Please design the lower half of the clamp that holds a drone's arm tube to the body's bottom plate. Take the tube's axis as datum. The tube is eight-sided, 40 wide and 70 high with corners cut 12 and edges rounded to a 6 mm radius, and its top and bottom walls are 3 mm thick. The plate, 2 mm thick, lies 44 mm below the axis and has 4.5 mm holes 17.5 mm either side of the middle, for M4 x 10 screws.

The upper half has 9 mm thick ears with 4.5 mm holes 32 mm either side; M4 x 16 screws come down through them. At most stations the tube has a 6.1 mm hole in the middle of its bottom wall, and there the clamp must pass 2.4 kN along the arm from tube to plate. The next clamp's middle can be as near as 24 mm. It works outdoors. We need 800 a year, all alike.

The clamp grips the tube and also has to stop it sliding. Friction alone is a poor guarantee for 2.4 kN, so a 6 mm dowel is pressed through the foot and reaches into the tube's wall. From the foot to the plate, the two M4 screws pass 1.2 kN each. The foot is 9 mm thick under the tube, which keeps the dowel's average bearing pressure below 50 MPa.

The whole shape is one profile, so it is milled from 6061-T6 plate, 12 mm thick, and anodised. That leaves 12 mm to the closest neighbour. The body is 48 mm wide, 4 mm beyond the tube on each side, and the ears reach 74 mm and are 9 mm high. They run into the body in a 4.5 mm radius.

The plate's screws lie under the tube's cut corners, where there is 18.5 mm of metal, so 8 mm of M4 thread fits without reaching the tube. The ears are threaded, so no nuts are needed. The top face stops 0.15 mm short of the tube's axis, so the halves close on the tube before they meet.

The part in OpenSCAD (millimetres):

```openscad
// Lower clamp, drawn upside down: x runs along the tube's axis, and z points from it down to the plate.

$fn = 96;

PLATE_SCREW = 4;  // M4
PITCH = 0.7;
CORE = 3.3;
RUN_OUT = 2;  // pitches of thread past a screw's tip, and of drilled hole past the thread
DRILL_POINT = 0.3;  // times the diameter
LEAD_IN = 0.5;
DOWEL_PRESS = 0.02;
BODY_PLATE = 2;  // top and bottom plate
BODY_H = 88;
CLAMP_T = 12;
CLAMP_W = 48;
CLAMP_SPLIT = 0.3;
CLAMP_EAR_W = 74;
CLAMP_EAR_H = 9;
CLAMP_EAR_R = 4.5;
CLAMP_BOLTS = 64;
PLATE_BOLTS = 35;
PLATE_SCREW_L = 10;
PLATE_THREAD = PLATE_SCREW_L - BODY_PLATE;
KEY_D = 6;
ARM_W = 40;
ARM_H = 70;
ARM_CORNER = 12;
ARM_R = 6;
EAR_HOLE = 4;
BOTH = [1, -1];
eps = 0.01;

function thread_depth(engaged) = engaged + RUN_OUT * PITCH;
function drill_depth(engaged) = engaged + 2 * RUN_OUT * PITCH;

// The holes go down from z = 0.
module sunk(diameter, depth) {
    translate([0, 0, -depth])
        cylinder(d = diameter, h = depth + eps);
}

module drilled(diameter, depth) {
    rotate_extrude()
        polygon([
            [0, -depth - DRILL_POINT * diameter],
            [diameter / 2, -depth],
            [diameter / 2, eps],
            [0, eps]
        ]);
}

module tapped(size, engaged) {
    drilled(CORE, drill_depth(engaged));
    sunk(size, thread_depth(engaged));
}

module lead_in(diameter) {
    translate([0, 0, -LEAD_IN])
        cylinder(r1 = diameter / 2, r2 = diameter / 2 + LEAD_IN + eps, h = LEAD_IN + eps);
}

module octagon(width, height, corner, radius) {
    x = width / 2;
    y = height / 2;
    offset(r = radius) offset(delta = -radius)
        polygon([
            [x, corner - y], [x, y - corner],
            [x - corner, y], [corner - x, y],
            [-x, y - corner], [-x, corner - y],
            [corner - x, -y], [x - corner, -y]
        ]);
}

module arm_section() {
    octagon(ARM_W, ARM_H, ARM_CORNER, ARM_R);
}

module clamp_outline() {
    right = [
        [CLAMP_EAR_W / 2, CLAMP_SPLIT / 2],
        [CLAMP_EAR_W / 2, CLAMP_EAR_H],
        [CLAMP_W / 2, CLAMP_EAR_H],
        [CLAMP_W / 2, BODY_H / 2]
    ];
    left = [for (i = [len(right) - 1 : -1 : 0]) [-right[i][0], right[i][1]]];

    // outer corners
    offset(r = LEAD_IN) offset(delta = -LEAD_IN)
        // inner corners, above the ears
        offset(r = -CLAMP_EAR_R) offset(delta = CLAMP_EAR_R)
            polygon(concat(right, left));
}

module root_clamp(ear_hole) {
    difference() {
        rotate([90, 0, 90])
            linear_extrude(height = CLAMP_T, center = true)
                difference() {
                    clamp_outline();
                    arm_section();
                }
        for (side = BOTH) {
            translate([0, side * PLATE_BOLTS / 2, BODY_H / 2])
                tapped(PLATE_SCREW, PLATE_THREAD);
            translate([0, side * CLAMP_BOLTS / 2, CLAMP_EAR_H])
                sunk(ear_hole, CLAMP_EAR_H);
        }
        translate([0, 0, BODY_H / 2]) {
            sunk(KEY_D - DOWEL_PRESS, BODY_H / 2);
            lead_in(KEY_D);
        }
    }
}

root_clamp(EAR_HOLE);
```
